A controller panel of 2 mm steel, 7 kg with its devices, leans back 18 degrees from upright on a shelf. One stand near each side edge carries it.

Datum: the axis of the front rubber foot, at the level of the feet's tops; y runs to the rear.

- Each stand rests on two rubber feet, at y = 0 and 232 mm.
- An M4 screw comes up through each foot and reaches 4.5 mm above its top. Nobody can hold a nut there.
- The panel's rear face, carried on downward, meets the feet's level at y = 11.5 mm. Its lower edge is folded back into a flange 25 mm deep, which rests on the stand.
- The panel must also be held about 300 mm above the feet, and must not rock when modules are pushed on from the front.
- Panel and stands stay together when they are lifted out.
- 300 stands a year.

Foot, strut and panel should form a closed triangle, so that a push on the panel loads the strut mainly along its length. One strap makes both the foot and the strut: S235, 32 mm wide and 4 mm thick, laser-cut and bent twice.

The foot is 279 mm long and runs over both rubber feet. At its rear end the strap turns up and forward, and climbs at 63 degrees to the panel's back, about 300 mm up. There a second bend lays the last 35 mm flat on the panel, as a tab to weld. The panel's lower flange rests on the foot and is welded too, so all three come out as one piece.

The thickness comes from the screws. The foot is tapped M4 right through, and 4 mm gives between five and six turns, so no nut is needed. The toe's corners are rounded to 3 mm.

The part in FreeCAD (millimetres):

```python
"""Panel stand. A foot and a rear strut in one strap. Origin: the underside of its toe."""

import math

import FreeCAD as App
import Part
from FreeCAD import Vector

SHELF_Z = 305
PANEL_Y = 52
PANEL_Z = 329
PANEL_LEAN = 18
PANEL_T = 2
STAND_W = 32
STAND_T = 4
STAND_Y = (21, 300)
STAND_TAB = (300, 335)
FOOT_Y = (38, 270)
FOOT_H = 10


def outline(points, radii):
    """A face through points, with each corner rounded to its radius."""
    edges = []
    starts, ends, arcs = [], [], []
    for i, p in enumerate(points):
        r = radii[i]
        if not r:
            starts.append(p)
            ends.append(p)
            arcs.append(None)
            continue
        u = (points[i - 1] - p).normalize()
        w = (points[(i + 1) % len(points)] - p).normalize()
        half = u.getAngle(w) / 2
        start = p + u * (r / math.tan(half))
        end = p + w * (r / math.tan(half))
        middle = p + (u + w).normalize() * (r / math.sin(half) - r)
        starts.append(start)
        ends.append(end)
        arcs.append(Part.Arc(start, middle, end).toShape())
    for i, arc in enumerate(arcs):
        if arc:
            edges.append(arc)
        edges.append(Part.LineSegment(ends[i], starts[(i + 1) % len(points)]).toShape())
    return Part.Face(Part.Wire(edges))


def folded(line, t, span):
    """Sheet of thickness t to the left of a line, bent at its corners with an inside radius of t."""
    ways = [(b - a).normalize() for a, b in zip(line, line[1:])]
    left = [Vector(0, -w.z, w.y) for w in ways]
    other = [p + (m + n) * (t / (1 + m.dot(n))) for p, m, n in zip(line, left[:1] + left, left + left[-1:])]
    line_radii, other_radii = [0], [0]
    for a, b in zip(ways, ways[1:]):
        outer_on_line = a.cross(b).x > 0
        line_radii.append(2 * t if outer_on_line else t)
        other_radii.append(t if outer_on_line else 2 * t)
    line_radii.append(0)
    other_radii.append(0)
    face = outline(line + other[::-1], line_radii + other_radii[::-1])
    return face.translated(Vector(-span, 0, 0)).extrude(Vector(2 * span, 0, 0))


PANEL = App.Placement(Vector(0, PANEL_Y, PANEL_Z), App.Rotation(Vector(1, 0, 0), 90 - PANEL_LEAN))
STAND_Z = SHELF_Z + FOOT_H

toe = App.Placement(Vector(0, -STAND_Y[0], -STAND_Z), App.Rotation())
tab = [(toe * PANEL).multVec(Vector(0, v, -PANEL_T - STAND_T)) for v in STAND_TAB]
stand = folded([Vector(0, 0, 0), Vector(0, STAND_Y[1] - STAND_Y[0], 0), *tab], STAND_T, STAND_W / 2)

# the two upright edges at the end of the foot
corners = [
    e for e in stand.Edges
    if abs(e.CenterOfMass.y) < 0.01 and abs(abs(e.CenterOfMass.x) - STAND_W / 2) < 0.01
]
stand = stand.makeFillet(3, corners)

for y in FOOT_Y:
    stand = stand.cut(Part.makeCylinder(4 / 2, STAND_T, Vector(0, y - STAND_Y[0], 0)))

result = stand
Part.show(result)
```
